Antennas on a desert rover stand on an upright aluminium tube, 25 mm across with a 3 mm wall. This part joins the tube's lower end to the deck.

Measured from the tube's axis:
- The deck is flat aluminium, 3 mm thick, open from below for nuts.
- A box wall stands 33 mm behind; ahead there is 90 mm of free deck.
- A cable plug, 21 mm thick, sticks out 28 mm from that wall, 42 mm to the right and 70 mm above the deck.
- A stay holds the tube 300 mm above the deck, so the foot sees only what is left of a side shock: 10 N m in any direction, plus about 3 kg of weight.
- The tube is joined to the foot for good and gets its surface treatment with it, in a liquid bath. No liquid may stay trapped inside.

One is built a year. It must come off the deck with ordinary keys.

The wall 33 mm behind the tube limits the foot that way, so I make it 56 mm long and let it spread sideways to 100 mm. It ends 5 mm short of the wall. Four M6 screws stand at ±17 and ±38 mm, clear of the weld. Three are open to a key from above. The rear right one lies under the plug, with 47 mm free over its head, and takes the short arm of an L-key, about 30 mm long.

Across the short pitch, 10 N m is 10,000 / 34 = 294 N on a pair of screws. Across the long one it bends the 56 mm wide plate to about 10 MPa at 6 mm thick. Strength is not the point: the plate stays stiff where the 3 mm deck is not, and spreads the load over all four screws.

Alloy 6061 suits a weld to the tube, and the two are anodised together. A 10 mm hole in the middle drains the tube after the bath. The blank is laser-cut.

The part in FreeCAD (millimetres):

```python
"""Pole foot."""

import FreeCAD as App
import Part
from FreeCAD import Vector

BOTH = (1, -1)


def corners(a, b):
    return [(i * a, j * b) for i in BOTH for j in BOTH]


CLEAR = {2: 2.4, 2.5: 2.9, 3: 3.4, 4: 4.5, 5: 5.5, 6: 6.6, 8: 9, 10: 11}
FOOT_L, FOOT_W, FOOT_T, FOOT_SCREWS = 56, 100, 6, corners(17, 38)


def plate(length, width, thickness, radius=0, drilled=None):
    """A rectangular blank with its holes: {diameter: spots}."""
    blank = Part.makeBox(length, width, thickness, Vector(-length / 2, -width / 2, 0))
    if radius:
        uprights = [
            e for e in blank.Edges
            if e.BoundBox.ZLength > thickness / 2
        ]
        blank = blank.makeFillet(radius, uprights)
    return pierce(blank, thickness, drilled or {})


def pierce(blank, thickness, drilled):
    for diameter, spots in drilled.items():
        for x, y in spots:
            blank = blank.cut(Part.makeCylinder(diameter / 2, thickness + 2, Vector(x, y, -1)))
    return blank


result = plate(FOOT_L, FOOT_W, FOOT_T, 8, {CLEAR[6]: FOOT_SCREWS, 10: [(0, 0)]})
Part.show(result)
```
